We need the piece that joins a stand's upright pole to the horizontal stud of a robot arm. Take the stud's axis as datum.

- The pole is steel tube, 20 mm outside with a 3 mm wall. It ends 40 mm below the datum and is welded to your part.
- The stud is M16 and passes through. Its nut, 24 mm across flats, tightens on one side, and a flange of 90 mm diameter bears on the other. These two faces are 22 mm apart, centred on the pole.
- A 6 mm dowel, 20 mm long, stops the flange from turning. It lies parallel to the stud, 20 mm below it, with 5 mm of its length in the flange. It must stay in your part when the arm comes off.

The arm twists the joint about the stud with up to 30 N m and bends it over the pole with up to 20 N m. Indoors, painted with the stand. Ten a year.

Two flat faces, two cross holes and a weld ask for no more than a block. I saw it from 25 mm mild steel flat bar, which welds to the pole without preheating, mill the two clamped faces to 22 mm apart, bevel their lower edges, then drill and ream it.

It is 22 mm thick between the clamped faces and 30 mm wide, and rises 15 mm above the stud. The nut's corners reach 13.9 mm from the axis, so the whole nut bears on steel. The stud hole is 16.5 mm, which leaves 6.75 mm of wall at the top and at both sides.

The dowel hole is reamed to 6 mm for a press fit. At 20 mm radius, 30 N m puts 1,500 N on the dowel. Over the 15 mm that sit in the block, that is 1,500 / (6 x 15) = 17 MPa. Below the dowel 14 mm of solid steel remain above the bevels for the weld.

Both clamped faces end in a 3 mm bevel at 45 degrees, which makes room for the weld. The flange reaches 45 mm below the stud, 5 mm past the block, and the pole stands only 1 mm behind the clamped face. On a square edge, a 3 mm fillet would stand 2 mm proud of that face and keep the flange off its seat. Here the weld fills the bevel flush with the pole and stays 1 mm behind the face; a bead that stands out further is ground back before painting. The bevel reaches 2 mm into the pole's 3 mm wall, and a weld of that depth carries the 20 N m that bend the joint over the pole: 20,000 / (π x 9² x 2) = 39 MPa. With both edges bevelled, either face can take the flange. The 30 N m load the weld's other two sides, where the block leaves 5 mm for a full fillet.

CAD program (CadQuery, mm):

```python
"""Pole head."""

import cadquery as cq

HEAD_W, HEAD_DEEP, HEAD_UP, HEAD_DOWN, HEAD_HOLE = 22, 30, 15, 40, 16.5
HEAD_BEVEL = 3  # keeps the weld to the pole behind the clamped faces
DOWEL_D = 6
DOWEL_R = 20

head = (
    cq.Workplane("XY", origin=(0, 0, -HEAD_DOWN))
    .box(HEAD_W, HEAD_DEEP, HEAD_UP + HEAD_DOWN, centered=(True, True, False))
    .faces("<Z")
    .edges("|Y")
    .chamfer(HEAD_BEVEL)  # filled by the weld, flush with the pole
    .copyWorkplane(cq.Workplane("YZ", origin=(HEAD_W / 2, 0, 0)))
    .pushPoints([(0, 0)])
    .hole(HEAD_HOLE, HEAD_W)
    .pushPoints([(0, -DOWEL_R)])
    .hole(DOWEL_D, HEAD_W)
)

result = head
```
